The shaft of an office-machine motor passes out through an opening in its rear cap, just behind a ball bearing. Paper dust should not fall straight into that bearing. Design a part that turns with the shaft and screens the opening. The datum is the rear face of the bearing's inner ring.

- Shaft: 5 mm, ground, up to 6,000 rpm.
- Inner ring: 8.5 mm outside. The fixed shield begins at 8.6 mm and must not be touched.
- Cap opening: 9 mm. The cap's inner face is 2.4 mm from the datum, and may come as near as 2.1 mm.
- Cap wall round the part: 10.4 mm inside from 1.9 mm on, and rounded out to 12.4 mm at 0.9 mm.
- It must never rub on the cap.
- Quantity: 50,000 a year.

A screen that never rubs has to be a narrow gap with a bend in it. The collar's flange is 9.6 mm across, wider than the 9 mm opening, so dust cannot fall straight past it. Its outer edge runs about 0.4 mm inside the cap's wall.

The collar is 1.9 mm long. That leaves 0.5 mm to the cap's inner face, and still 0.2 mm when the cap sits nearest. Its small end is 7 mm across, so it touches the inner ring only and stays clear of the shield.

It is turned from free-cutting steel bar. The bore is 4.99 mm, a 0.01 mm press fit, so no screw or clip is needed in this short space. The hoop stress at the 7 mm end is about 310 MPa, and near 500 MPa on the largest k5 shaft, 5.006 mm. Drawn free-cutting steel yields at about 400 MPa, which a 5.003 mm shaft already brings, so most collars stretch a little at the bore; the steel is ductile, and they still grip. Brass would see only about 160 MPa in the same 0.01 mm fit, but would grip little more than half as hard. The flange is 1 mm thick, with a recess of 8.2 mm, 0.3 mm deep, in its outer face.

The part in FreeCAD (millimetres):

```python
"""Dust collar. The flange's outer face is on z = 0; the small end, at z = 1.9, sits on the bearing's inner ring, the brief's datum."""

import FreeCAD as App
import Part
from FreeCAD import Vector

SHAFT_D = 5  # ground to k5, so that the inner rings are tight
SPACER_D = 7  # bears on the inner ring only
SHAFT_PRESS = 0.01  # interference on a 5 mm shaft: a hoop stress of 310 MPa at the small end
BREAK = 0.2  # chamfer of small turned pieces
DUST_COLLAR_D = 9.6  # turns just behind the cap's opening
DUST_COLLAR_L = 1.9  # clears the cap at its nearest too
DUST_FLANGE_T = 1
DUST_RECESS = (8.2, 0.3)  # in its outer face: diameter and depth
DUST_COLLAR_SIZES = (DUST_COLLAR_D, DUST_FLANGE_T, SPACER_D, DUST_COLLAR_L)


def circles_at(shape, z):
    """The shape's circular edges at height z."""
    return [e for e in shape.Edges if isinstance(e.Curve, Part.Circle) and abs(e.CenterOfMass.z - z) < 1e-5]


def stepped_bush(large, large_l, small, length):
    """A turned bush that is pressed on the shaft, its large end on z = 0."""
    bush = Part.makeCylinder(large / 2, large_l)
    bush = bush.fuse(Part.makeCylinder(small / 2, length)).removeSplitter()
    bush = bush.cut(Part.makeCylinder((SHAFT_D - SHAFT_PRESS) / 2, length + 2, Vector(0, 0, -1)))
    bush = bush.removeSplitter()
    return bush.makeChamfer(BREAK, circles_at(bush, 0) + circles_at(bush, length))


collar = stepped_bush(*DUST_COLLAR_SIZES)
collar = collar.cut(Part.makeCylinder(DUST_RECESS[0] / 2, DUST_RECESS[1]))
recess_edge = max(circles_at(collar, DUST_RECESS[1]), key=lambda e: e.Curve.Radius)
collar = collar.makeChamfer(BREAK, [recess_edge])

result = collar
Part.show(result)
```
